- Job: stiffen a robot's 2 mm aluminium chassis over one axle, where a wheel drive hangs under each side.
- Datum: the chassis's top face, the axle and the centre line.
- Each drive is held by four M3 screws driven from above through this part and the chassis, 13 mm before and behind the axle, at 109 and 126 mm from the centre.
- A split grommet for a 16 mm hole sits 56 mm from the centre on each side. It grips this part and the chassis together, 3.5 mm in all.
- Worst load: 160 N upwards on one wheel, 200 mm from the centre.
- The body is screwed to the chassis at posts on both sides, 70 or 124 mm from the centre, and takes this load there.
- Room: 284 mm between the chassis's sills. Leads cross 16 mm above the datum. A battery clamp begins 29 mm from the axle.
- 60 a year.

160 N at 200 mm from the centre is 91 mm beyond the inner screws, so this part must take 14.6 N m. A third of the chassis's length, 147 mm of 2 mm sheet, has a second moment of only 98 mm⁴. A channel of 1.5 mm sheet, 50 mm wide and 13 high, has about 1,400. At the inner screws it sees about 110 MPa. At the grommet's hole, 144 mm from the wheel, it sees 176 MPa at most, and 5052-H32 yields at about 190. That is by the wheel's lever alone. The body's posts hold the chassis outside the grommets, so the moment grows no further than to the innermost, 130 mm from the wheel: 20.8 N m at most, or about 159 MPa at the hole.

The channel lies on its back with the flanges up. The flat side meets the chassis, and the screws and grommets pass straight through both sheets. The 1.5 mm also makes up the grommet's 3.5 mm grip.

It is 266 mm long, 9 mm short of each sill. The 13 mm flanges stay 3 mm under the leads, and the 50 mm width leaves 4 mm to the battery clamp. It is one laser-cut strip with two bends.

The model, in CadQuery:

```python
"""Cross member."""

import cadquery as cq

SIDES = {"left": -1, "right": 1}
MOTOR_Y = 137
BRACKET_SCREWS = [(s * 13, z) for z in (-11, -28) for s in (-1, 1)]  # x from the axle, and z outward across the robot from MOTOR_Y
SHEET = 1.5
BEND_R = 2
BEAM_L, BEAM_W, BEAM_H = 266, 50, 13  # a channel over each axle
GROMMET_Y = 56
GROMMET_D = 16
M3_CLEAR = 3.4

BEAM_SCREWS = [(x, s * (MOTOR_Y + z)) for x, z in BRACKET_SCREWS for s in SIDES.values()]
BEAM_HOLES = [(M3_CLEAR, BEAM_SCREWS), (GROMMET_D, [(0, s * GROMMET_Y) for s in SIDES.values()])]

inside = (
    cq.Workplane("XY", origin=(0, 0, SHEET))
    .box(BEAM_W - 2 * SHEET, BEAM_L, BEAM_H, centered=(True, True, False))
    .edges("|Y and <Z")
    .fillet(BEND_R)
)
beam = (
    cq.Workplane("XY")
    .box(BEAM_W, BEAM_L, BEAM_H, centered=(True, True, False))
    .edges("|Y and <Z")
    .fillet(BEND_R + SHEET)
    .cut(inside)
)
for d, points in BEAM_HOLES:
    beam = beam.cut(cq.Workplane("XY").pushPoints(points).circle(d / 2).extrude(SHEET))

result = beam
```
